An angle valve shuts the line between a plasma chamber and its 14 m³/h pump, and its body is needed 150 times a year. From the crossing of the port axes, one to the chamber at the side and one to the pump below, two KF25 stubs in 6061 with 28 mm necks and 24 mm bores end 22 mm out; a 35 mm poppet, with a seal ring 28.5 mm in mean diameter, closes on a plane 13 mm below the crossing and lifts 10 mm; and a bonnet, 50 mm square, lies 35 mm above, with a 37.9 mm spigot 1.5 mm deep, an O-ring of 41 x 2 mm and four M4 screws on a 39 mm square that reach 10 mm further down. The drive above pulls on these screws with 640 N, and inside there is vacuum with used oxygen or argon.

The body joins two ports at a right angle and gives the poppet a flat seat. I mill it from a block of 6061, since the stubs are of the same alloy and can be welded into sockets 28 mm wide and 3 mm deep.

A 38 mm bore from the top ends at the seat and leaves 1.5 mm round the poppet. It also centres the bonnet's spigot, which lines the stem up with the seat. In a 50 mm square block the wall beside it is 6 mm at the middle of each side, but only 3 mm behind the side port's socket, and the O-ring groove at the top leaves 1.5 mm inside it and 1.9 mm outside. Against 1 bar that is enough.

The side port's lowest point is 12 mm below the crossing, 1 mm above the seat, so the sealing face stays whole. With the poppet lifted, about 155 mm² of that port lies open below it; the rest of the gas takes the gap round its rim.

The bonnet's O-ring groove is 1.55 mm deep, a squeeze of 22%. The M4 threads are 12 mm deep and carry 640 / 4 = 160 N each.

The model, in build123d:

```python
"""Valve body."""

from build123d import *

X, Y, Z = Vector(1, 0, 0), Vector(0, 1, 0), Vector(0, 0, 1)
BOTH = (-1, 1)
ADD, CUT = Mode.ADD, Mode.SUBTRACT
STANDING = (Align.CENTER, Align.CENTER, Align.MIN)
PITCH = {3: 0.5, 4: 0.7, 5: 0.8, 6: 1, 8: 1.25}
BONNET_RING = (41, 2)
GLANDS = {1.5: (2, 1.15), 2: (2.6, 1.55), 2.5: (3.2, 1.95), 3: (3.9, 2.3)}  # face grooves by cord: wide and deep
KF = {16: (30, 17.2, 20, 16), 25: (40, 26.2, 28, 24)}  # ISO 2861: outside, recess, neck, bore
STUB_SPIGOT = 3
VALVE_W, VALVE_BORE, VALVE_BOLTS = 50, 38, 39
VALVE_SEAT = -13
VALVE_TOP = 35


def at(point, way=Z, across=None):
    """A place whose z lies along way, and whose x along across."""
    return Location(Plane(origin=point, x_dir=across or (Y if abs(way.X) > 0.9 else X), z_dir=way))


def square(pitch):
    return [(i * pitch / 2, j * pitch / 2) for i in BOTH for j in BOTH]


def level(points, z, x=0, y=0):
    """Points (x, y) at one height."""
    return [(x + u, y + v, z) for u, v in points]


def rods(d, places, way, length, mode=ADD):
    with Locations(*(at(p, way) for p in places)):
        Cylinder(d / 2, length, align=STANDING, mode=mode)


def holes(d, places, way, depth):
    rods(d, places, way, depth, CUT)


def drilled(d, places, way, depth):
    """Blind holes that end in the drill's point."""
    holes(d, places, way, depth)
    with Locations(*(at(Vector(p) + way * depth, way) for p in places)):
        Cone(d / 2, 0, 0.3 * d, align=STANDING, mode=CUT)


def core_size(d, pitch=None):
    return round(d - (pitch or PITCH[d]), 1)


def tapped(d, places, way, depth, pitch=None):
    """Blind threads, drilled three pitches deeper."""
    drilled(core_size(d, pitch), places, way, depth + 3 * (pitch or PITCH[d]))
    holes(d, places, way, depth)


def turned(profile, place=Location(), mode=ADD):
    """A profile (r, z) revolved about the z of place."""
    frame = Plane(place)
    with BuildSketch(Plane(frame.origin, frame.x_dir, -frame.y_dir)) as section:
        Polygon(*profile, align=None)
    revolve(section.sketch, Axis(frame.origin, frame.z_dir), mode=mode)


def groove(inner, outer, point, way, depth):
    turned([(inner / 2, 0), (outer / 2, 0), (outer / 2, depth), (inner / 2, depth)], at(point, way), CUT)


def gland(o_ring, point, way, gap=0):
    """The face groove of an O-ring whose mate stands gap off the face."""
    bore, cord = o_ring
    wide, deep = GLANDS[cord]
    groove(bore, bore + 2 * wide, point, way, deep - gap)


def pads(w, h, r, places, way, length, mode=ADD):
    """Round-cornered prisms, w along x (along y where way is x)."""
    with BuildSketch(*(Plane(at(p, way)) for p in places)) as outline:
        if 2 * r >= min(w, h):
            SlotOverall(max(w, h), min(w, h), rotation=90 * (h > w))
        else:
            RectangleRounded(w, h, r)
    extrude(outline.sketch, length, dir=way, mode=mode)


def valve_block(low, high):
    pads(VALVE_W, VALVE_W, 3, [(0, 0, low)], Z, high - low)


half = VALVE_W / 2
with BuildPart() as body:
    valve_block(-half, VALVE_TOP)
    holes(VALVE_BORE, [(0, 0, VALVE_SEAT)], Z, VALVE_TOP - VALVE_SEAT)
    for way in (Y, Z):  # chamber port, pump port
        holes(KF[25][3], [way * -half], way, half)
        holes(KF[25][2], [way * -half], way, STUB_SPIGOT)
    gland(BONNET_RING, (0, 0, VALVE_TOP), -Z)
    tapped(4, level(square(VALVE_BOLTS), VALVE_TOP), -Z, 12)

result = body.part
```
